Design the lower lid of a micro servo, 50,000 a year. It covers the control board, takes the case screws' heads and lets the lead out. Sizes in mm from the centre of its underside, z up, x toward the lead.

- Case above: nominally 23.8 x 11.7, seam at z = 6.9; lips reach 0.8 below the seam, 9.64 over their outer faces in y and out to x = -11.07 at the motor's end; at the lead's end two posts, 1.2 wide at y = ±3.05, reach out to x = 10.87 and down to z = 2.3
- Four screws, 1.2 with heads 2.3 across and 1.0 high, at x = ±10.6, y = ±4.55; the heads bear at z = 1.2 and must not stand proud
- Motor: 10 across in y, 8 in x, centred at x = -6.45, down to z = 3.4; its tags reach z = 1.7
- Board: 21.2 x 9.2, underside at z = 2.3, corners cut back for the screws
- Foam pad, 2 thick, to be squeezed by 35% under the board
- Lead: three 1 mm wires side by side, leaving at z = 1.8; a tongue 3.1 wide, with V edges 0.4 proud, presses on them, ending at z = 2.18

A shallow tray that opens upward suits a plain two-part mould, so it is PA6-GF30 with 0.5 degrees of draft.

The pad sets the floor: 2 mm squeezed by 35% is 1.3, and 2.3 less 1.3 puts the inside at z = 1.0. The motor's tags then clear it by 0.7.

Each corner has a relief 2.5 square and 1.2 deep, so the 1.0 heads lie 0.2 inside the base. The floor steps up over the reliefs to keep 1 mm under each head.

The motor is wider than the room between 1 mm walls, so the side walls are hollowed to about 0.7 beside it. The rim is bevelled inside to lead the lips in.

The lead's notch is 3.3 wide with its floor at z = 1.43. With the tongue at 2.18 that leaves 0.75, a squeeze of a quarter. Grooves in its sides guide the tongue.

The part in FreeCAD (millimetres):

```python
"""Bottom cover."""

import math
import FreeCAD as App
import Part
from FreeCAD import Vector

LENGTH = 23.8
WIDTH = 11.7
CORNER_R = 0.8
LOWER_SEAM = 6.9
UPPER_SEAM = 19.4
DRAFT = 0.5
RELIEF, RELIEF_H, RELIEF_R, RELIEF_EDGE_R = 2.5, 1.2, 1.1, 0.6
SCREW_INSET = 1.3
SCREW_PLACES = [(i * (LENGTH / 2 - SCREW_INSET), j * (WIDTH / 2 - SCREW_INSET)) for i in (-1, 1) for j in (-1, 1)]
WALL, THIN_WALL = 1.0, 0.8  # the thin one lies beside the motor
INSIDE_R = 0.25
HOLLOW_R = 0.7
SCREW_HOLE = 1.35
SEAT_PLAY = 0.1
LIP_H = 0.8
DECK_Z = UPPER_SEAM - WALL
MODULE = 0.3  # of the gears in the case above, whose spacing places the motor
MOTOR_TEETH, PINION_TEETH, WHEEL_TEETH = 7, 8, 32
OUTPUT_X = 5.4
PIN_X = OUTPUT_X - MODULE * (PINION_TEETH + WHEEL_TEETH) / 2
MOTOR_X = PIN_X - MODULE * (MOTOR_TEETH + WHEEL_TEETH) / 2
MOTOR_D = 10.0
MOTOR_FLATS = 8.0
MOTOR_L = 15.0
STAND_OFF = 0.3
BOARD_T = 0.8
BOARD_TOP = DECK_Z - MOTOR_L - STAND_OFF
BOARD_Z = BOARD_TOP - BOARD_T
WIRE_D = 1.0
LEAD_Z = BOARD_Z - WIRE_D / 2
NOTCH_W, NOTCH_H = 3 * WIRE_D + 0.3, 0.75 * WIRE_D  # the wires are squeezed by a quarter
TONGUE_KEY = 0.4


def lean(height, angle=DRAFT):
    """How far a drafted wall moves over a height."""
    return height * math.tan(math.radians(angle))


def rounded_rectangle(center, length, width, radius):
    """A horizontal wire around the center."""
    a, b = length / 2 - radius, width / 2 - radius
    arcs = []
    for n, (x, y) in enumerate([(a, b), (-a, b), (-a, -b), (a, -b)]):
        arcs.append(Part.makeCircle(radius, center + Vector(x, y, 0), Vector(0, 0, 1), 90 * n, 90 * n + 90))
    edges = []
    for n, arc in enumerate(arcs):
        following = arcs[(n + 1) % 4]
        edges += [arc, Part.makeLine(arc.Vertexes[-1].Point, following.Vertexes[0].Point)]
    return Part.Wire(edges)


def drafted(x, length, width, radius, z0, z1, angle=DRAFT, end_r=0):
    """A prism that has the outline's size at z0 and narrows toward z1, where its edges may be rounded."""
    inset = lean(abs(z1 - z0), angle)
    start = rounded_rectangle(Vector(x, 0, z0), length, width, radius)
    end = rounded_rectangle(Vector(x, 0, z1), length - 2 * inset, width - 2 * inset, radius - inset)
    prism = Part.makeLoft([start, end], True, True)
    if end_r:
        prism = prism.makeFillet(end_r, [e for e in prism.Edges if abs(e.CenterOfMass.z - z1) < 0.001])
    return prism


def hollow(z1, grow=0.0, angle=DRAFT, end_r=0):
    """The room inside the two lower case parts; the end wall beside the motor is the thin one."""
    return drafted((THIN_WALL - WALL) / 2, LENGTH - WALL - THIN_WALL + 2 * grow, WIDTH - 2 * WALL + 2 * grow,
                   HOLLOW_R, LOWER_SEAM, z1, angle, end_r)


def corners(reach, radius, height):
    """Four rounded squares that reach in from the corners of the case."""
    squares = []
    for i in (-1, 1):
        for j in (-1, 1):
            outline = rounded_rectangle(Vector(i * LENGTH / 2, j * WIDTH / 2, 0), 2 * reach, 2 * reach, radius)
            squares.append(Part.Face(outline).extrude(Vector(0, 0, height)))
    return squares


def notch_outline(z, inset=0.0):
    """The lead's notch through the end wall, with a pointed key in the middle of each side."""
    middle = (LENGTH - WALL) / 2
    end = WALL - inset
    side = NOTCH_W / 2 - inset
    key = TONGUE_KEY - (math.sqrt(2) - 1) * inset
    tip = NOTCH_W / 2 + TONGUE_KEY - math.sqrt(2) * inset
    points = [(-end, -side), (-key, -side), (0, -tip), (key, -side), (end, -side),
              (end, side), (key, side), (0, tip), (-key, side), (-end, side)]
    points.append(points[0])
    return Part.makePolygon([Vector(middle + x, y, z) for x, y in points])


screw_seat = RELIEF_H + WALL
cover = drafted(0, LENGTH, WIDTH, CORNER_R, LOWER_SEAM, 0)

# Corner reliefs for the screw heads, rounded into the base
cover = cover.cut(corners(RELIEF, RELIEF_R, RELIEF_H)).removeSplitter()
base_edges = [e for e in cover.Edges if abs(e.CenterOfMass.z) < 0.001]
cover = cover.makeFillet(RELIEF_EDGE_R, [e for e in base_edges if e.Length < RELIEF])

# Room for the board and the motor's end, with a lead-in at the rim and a seat over each relief
room = hollow(WALL, end_r=INSIDE_R)
lead_in = hollow(LOWER_SEAM - LIP_H / 2, 0.15, 30)
motor_h = LOWER_SEAM - BOARD_Z
motor_r = MOTOR_D / 2 + SEAT_PLAY
motor = Part.makeCone(motor_r, motor_r + lean(motor_h), motor_h, Vector(MOTOR_X, 0, BOARD_Z))
# The flats lie within the hollow, so they need no draft
flats_w = MOTOR_FLATS + 2 * SEAT_PLAY
flats = Part.makeBox(flats_w, 2 * MOTOR_D, motor_h, Vector(MOTOR_X - flats_w / 2, -MOTOR_D, BOARD_Z))
room = room.fuse([lead_in, motor.common(flats)]).removeSplitter()
room = room.cut(corners(RELIEF + WALL, RELIEF_R + WALL, screw_seat))
cover = cover.cut(room)

screw_h = LOWER_SEAM - RELIEF_H
screw_holes = [
    Part.makeCone(SCREW_HOLE / 2, SCREW_HOLE / 2 + lean(screw_h), screw_h, Vector(x, y, RELIEF_H))
    for x, y in SCREW_PLACES
]
cover = cover.cut(screw_holes)

# Notch for the lead
notch_z = LEAD_Z - NOTCH_H / 2
notch = Part.makeLoft([notch_outline(LOWER_SEAM), notch_outline(notch_z, lean(LOWER_SEAM - notch_z))], True, True)
cover = cover.cut(notch).removeSplitter()

result = cover
Part.show(result)
```
